- Supports the wearer's forearm, about 80 mm thick, against a steel link below the elbow.
- Datum: elbow axis and the drive's flange face; "out" is away from the arm.
- The link's inner face lies 7 mm out from 46 mm down. Above that it lies 6 mm in, and a round guard of 33 mm radius about the elbow axis stands 4.8 mm proud of it toward the arm.
- M3 threads in the link: 9 mm either side of centre at 121 down, and on centre at 60 down. Button heads are 5.7 mm wide. The link is 6 mm thick there and a slide runs on its outer face, so no screw may come through.
- The forearm's axis runs about 50 mm in at 50 mm down, and leans outward by 9° going down.
- A strap 30 mm wide and 1.5 mm thick passes between cuff and link, centred 98 mm down.
- Sideways force: 100 N, half of what the elbow's peak 30 N m puts on the arm; a wrist band takes the rest.
- Against skin or sleeve. 100 a year, one shape for both arms.

The arm leans 9° against the link, so the cuff is a trough on a wedge. That shape is awkward to mould or bend and easy to print, so it is PA12 from the powder bed, painted for the skin's sake.

The trough has a 40 mm inner radius and a 3 mm wall, and runs from about 34 to 131 mm down. Its sides are highest near the elbow and fall away toward the wrist. With 100 N acting 15 mm up a side over 60 mm of length, 1,500 / (60 × 3² / 6) = 17 MPa, against about 45 for PA12.

Two blocks fill the wedge and are cut flat where they meet the link. Between them a gap of 31.5 mm lets the strap through, so it pulls the arm into the trough without a buckle or slot.

Screw heads sit in 6.2 mm holes, at least 2.4 mm below the surface the arm touches. The upper hole goes through the thick of the wedge and takes a 16 mm screw, the lower two take 8 mm.

The screw tips end 0.8 mm short of the link's outer face. 0.3 mm would be too little: a 16 mm screw may be 0.35 mm too long and the print 0.3 mm too thin under its head, so a tip could come through by 0.35 mm and hold the slide off the link. With 0.8 mm the worst tip stays 0.15 mm inside. That leaves 5.2 mm of thread in the link, and the heads still lie over 2 mm deep.

The arm presses on the inner edge of the trough's rim and on the mouths of the screw holes. Square edges there would dig into the skin under 100 N, so they are rounded to a 1 mm radius. The rim's outer edge lies 3 mm clear of the arm, and is broken with abrasive paper before painting.

The model, in FreeCAD:

```python
"""Forearm cuff."""

import math
import FreeCAD as App
import Part
from FreeCAD import Vector

CARRY = 9
CLEAR = {2: 2.4, 2.5: 2.9, 3: 3.4, 4: 4.5, 5: 5.5}
LINK_T = 6
FORE_LINK = dict(floor=13, cuff=[(9, -121), (-9, -121), (0, -60)])
JOGGLE = (-36, -46)  # here the forearm channel steps outward, clear of the turning arm
CUFF_R, CUFF_T, CUFF_PAD = 43, 3, 3.3
SKIN_ROUND = 1  # radius of the edges that the arm presses on
FORE_CUFF, FORE_CUFF_PIVOT, FORE_STRAP_Z = [(20, -34), (-12, -34, 6), (-33, -56, 24), (-24, -100, 60), (-12, -131, 5), (20, -131)], -50, -98  # it leans with the forearm's own axis
WEBBING_T = 1.5
FORE_STRAP_W = 30


def outline(corners):
    """A face in x and z, with lines and arcs through corners (x, z) or (x, z, radius)."""
    points, turns = [Vector(c[0], 0, c[1]) for c in corners], []
    for k, c in enumerate(corners):
        p = points[k]
        if len(c) < 3:
            turns.append((p, None, p))
            continue
        a = (points[k - 1] - p).normalize()
        b = (points[(k + 1) % len(points)] - p).normalize()
        half = a.getAngle(b) / 2
        reach = c[2] / math.tan(half)
        middle = p + (a + b).normalize() * (c[2] / math.sin(half) - c[2])
        turns.append((p + a * reach, middle, p + b * reach))
    edges = []
    for k, (start, middle, end) in enumerate(turns):
        if middle is not None:
            edges.append(Part.Arc(start, middle, end).toShape())
        ahead = turns[(k + 1) % len(turns)][0]
        edges.append(Part.LineSegment(end, ahead).toShape())
    return Part.Face(Part.Wire(edges))


def peg(d, start, end, at):
    """A cylinder along x, at (y, z)."""
    return Part.makeCylinder(d / 2, end - start, Vector(start, *at), Vector(1, 0, 0))


def block(x0, x1, y0, y1, z0, z1):
    return Part.makeBox(x1 - x0, y1 - y0, z1 - z0, Vector(x0, y0, z0))


def cuff_blank(seat, top, bottom, half):
    """A trough for the arm, with a flat pad toward the link."""
    centre = seat - CUFF_PAD - CUFF_R + CUFF_T
    inner = CUFF_R - CUFF_T
    shoulder = centre + math.sqrt(CUFF_R**2 - half**2)
    diagonal = CUFF_R * math.sqrt(0.5)

    def at(x, y):
        return Vector(x, y, bottom)

    profile = Part.Wire([
        Part.Arc(at(centre, -inner), at(centre + inner, 0), at(centre, inner)).toShape(),
        Part.LineSegment(at(centre, inner), at(centre, CUFF_R)).toShape(),
        Part.Arc(at(centre, CUFF_R), at(centre + diagonal, diagonal), at(shoulder, half)).toShape(),
        Part.LineSegment(at(shoulder, half), at(seat, half)).toShape(),
        Part.LineSegment(at(seat, half), at(seat, -half)).toShape(),
        Part.LineSegment(at(seat, -half), at(shoulder, -half)).toShape(),
        Part.Arc(at(shoulder, -half), at(centre + diagonal, -diagonal), at(centre, -CUFF_R)).toShape(),
        Part.LineSegment(at(centre, -CUFF_R), at(centre, -inner)).toShape(),
    ])
    return Part.Face(profile).extrude(Vector(0, 0, top - bottom))


FORE_BACK = FORE_LINK["floor"] - LINK_T
CUFF_SCREW_L = (8, 8, 16)


def cuff_seat(length):
    return FORE_LINK["floor"] - 0.8 - length  # the tip stays inside the link, even of a long screw in a thin print


def make_forearm_cuff():
    seat = -LINK_T - WEBBING_T
    cuff = cuff_blank(seat, -30, -150, 12)
    cuff = cuff.multiFuse([
        block(seat, 20, -13, 13, FORE_STRAP_Z + FORE_STRAP_W / 2 + 1, FORE_CUFF_PIVOT),
        block(seat, 20, -13, 13, -131, FORE_STRAP_Z - FORE_STRAP_W / 2 - 0.5),
    ])
    side = outline(FORE_CUFF).translated(Vector(0, -60, 0)).extrude(Vector(0, 120, 0))
    cuff = cuff.common(side).removeSplitter()
    cuff = cuff.rotated(Vector(-LINK_T, 0, FORE_CUFF_PIVOT), Vector(0, 1, 0), -CARRY)

    cuff = cuff.cut(block(FORE_BACK, 40, -60, 60, -150, 0))
    cuff = cuff.cut(block(-LINK_T - 0.3, 40, -60, 60, JOGGLE[1] - 0.5, 0))
    for at, length in zip(FORE_LINK["cuff"], CUFF_SCREW_L):
        cuff = cuff.cut(peg(CLEAR[3], -30, FORE_BACK, at))
        cuff = cuff.cut(peg(6.2, -30, cuff_seat(length), at))
    cuff = cuff.removeSplitter()

    trough = max((f for f in cuff.Faces if isinstance(f.Surface, Part.Cylinder)), key=lambda f: f.Area)
    return cuff.makeFillet(SKIN_ROUND, trough.Edges)  # its rim and the mouths of the screw holes


result = make_forearm_cuff()
Part.show(result)
```
